- Stays in a tool slot of a lathe turret's disc and backs the wedge that clamps a 25 mm square shank.
- Datum: slot mid-plane, disc front face, and mid-length, 102.5 mm from the disc's axis.
- Slot: 50 wide, 25 deep. Its wall runs 38 inward and 37.5 outward. The shank fills the other half.
- Wedge: 75 long, 17 high; its back is 22 from the mid-plane at the front face and slopes in 10° going down. It may sink 3 below flush.
- Wedge screws: M8 into the slot floor, 25 either way, 11 off the mid-plane. A jack screw presses down between them.
- Gib's thread in the floor: M5, 12.5 inward, 11 off; on the opposite side, 12.5 outward. Tools of either hand must fit.
- Load: about 70 kN sideways from the wedge.
- Chips and coolant.
- Eight a turret, 4,000 a year.

The wedge needs a hard slope to slide on, while the disc's slot is best left with straight walls. The gib supplies that slope and can be replaced when worn. It is milled from 42CrMo4, hardened and ground.

- Its wall grows from 3 mm at the front to 6.5 mm at the foot, which gives the 10° slope. It is 75 mm long, as the wedge is: 70 kN / (75 x 17 mm) = 55 MPa.
- The foot is 5 mm thick. That leaves 20 mm above it, for the 17 mm wedge and 3 mm of sinking.
- The foot ends 1 mm short of the mid-plane, so the shank seats on the disc and not on the gib.
- Two 9 mm holes let the wedge's M8 screws through to the disc.
- One countersunk M5 screw holds the gib when the wedge is out. Its head is 3.9 mm clear of the jack screw.
- Turned half round, the same gib fits the opposite wall.

The model, in build123d:

```python
"""Gib."""

from math import radians, tan
from build123d import *

CLEAR = {4: 4.5, 5: 5.5, 6: 6.6, 8: 9}
COUNTERSINK = 11.2  # ISO 10642 M5
DOWN = (Align.CENTER, Align.CENTER, Align.MAX)


def mirrored(half):
    return half + [(-x, *rest) for x, *rest in reversed(half) if x]


def top(points, z=0):
    """Mouths of holes in a face that looks toward +Z."""
    return [Pos(x, y, z) for x, y in points]


SLOT_W, SHANK = 50, 25  # for ISO 5610 shanks, 25 x 25
WEDGE_ANGLE = 10
TAPER = tan(radians(WEDGE_ANGLE))
WEDGE_Y = 11
GIB_FOOT = 5
GIB_SCREW_X = 12.5
GIB_SCREW = Pos(-GIB_SCREW_X, WEDGE_Y, GIB_FOOT - SHANK)  # clear of the jack screw's tip
WEDGE = {"length": 75, "width": 22, "height": 17, "screw_x": 25}


def bored(mouths, d, depth):
    with Locations(*mouths):
        Cylinder(d / 2, depth, align=DOWN, mode=Mode.SUBTRACT)


def countersunk(mouths):
    with Locations(*mouths):
        CounterSinkHole(CLEAR[5] / 2, COUNTERSINK / 2, counter_sink_angle=90)


width, foot = WEDGE["width"], GIB_FOOT - SHANK
with BuildPart() as part:
    with BuildSketch(Plane.YZ):
        Polygon((1, -SHANK), (SLOT_W / 2, -SHANK), (SLOT_W / 2, 0), (width, 0), (width + foot * TAPER, foot), (1, foot), align=None)
    extrude(amount=WEDGE["length"] / 2, both=True)
    bored(top(mirrored([(WEDGE["screw_x"], WEDGE_Y)]), foot), CLEAR[8], GIB_FOOT)
    countersunk([GIB_SCREW])

result = part.part
```
